If the air fails, a vacuum lifter lives on the reserve in its tank. This part is the tank's body; flat ends are welded on separately.
- Volume: at least 2.75 L.
- Space in the control box: 270 mm long, 123 deep and 125 high, including both ends and 3 mm collars under the tank.
- Four threaded bosses with 17.8 mm spigots are welded in. Positions are from the tank's centre, x along it.
- Front wall: x = -77 and x = -7, both 42 mm up.
- Underside: x = 53 in the middle, and x = -77, 36 mm toward the back.
- Inside pressure: down to -85 kPa, many times a day.
- Damp air gets in, and water collects at the bottom.
- 150 a year.

The space is nearly square in section, so a round tank would waste its corners: at 120 mm across and the same length it would hold about 2.4 L. Square tube, 120 x 120 x 3 mm and 236 mm long, holds 114 x 114 x 236 mm = 3.1 L.

Flat walls pay for that in bending. At -85 kPa a wall 114 mm wide, held at both edges, sees 0.085 x 114² / 12 = 92 N mm per millimetre of length. With a modulus of 1.5 mm² that is 61 MPa, low enough for 304 to stand daily cycles.

Stainless tube needs no coating inside, where none could be renewed and water stands.

The tube is stock, so the work is a saw cut at each end and four 18 mm holes, two in the front wall and two in the floor, which centre the bosses for welding.

CAD program (build123d, mm):

```python
"""Tank shell. Square tube, to fill the back of the box"""

from build123d import *

TANK_W = 120
TANK_WALL = 3
TANK_R = 6
TANK_L = 236
BOSS_SPIGOT = 18
BOSS_SPOTS = [(x, -TANK_W / 2, 42) for x in (-77, -7)]  # to the ejector, for the switch
BULKHEAD_SPOTS = [(x, y, -TANK_W / 2) for x, y in ((53, 0), (-77, 36))]  # to the slide valve, for the drain
UP = (0, 0, 1)
BACK = (0, 1, 0)
STANDING = (Align.CENTER, Align.CENTER, Align.MIN)


def square_to(start, end):
    return Plane(start, z_dir=Vector(end) - Vector(start)), (Vector(end) - Vector(start)).length


def boss(d, start, end, mode=Mode.ADD):
    """A round feature between two points."""
    plane, length = square_to(start, end)
    with Locations(plane):
        Cylinder(d / 2, length, align=STANDING, mode=mode)


def bore(d, start, end):
    boss(d, start, end, Mode.SUBTRACT)


def hollow_section(plane, w, h, wall, r):
    with BuildSketch(plane) as section:
        RectangleRounded(w, h, r)
        RectangleRounded(w - 2 * wall, h - 2 * wall, r - wall, mode=Mode.SUBTRACT)
    return section.sketch


with BuildPart() as part:
    extrude(hollow_section(Plane.YZ, TANK_W, TANK_W, TANK_WALL, TANK_R), TANK_L / 2, both=True)
    for spots, way in ((BOSS_SPOTS, BACK), (BULKHEAD_SPOTS, UP)):
        for spot in spots:
            bore(BOSS_SPIGOT, spot, Vector(spot) + Vector(way) * TANK_WALL)

result = part.part
```
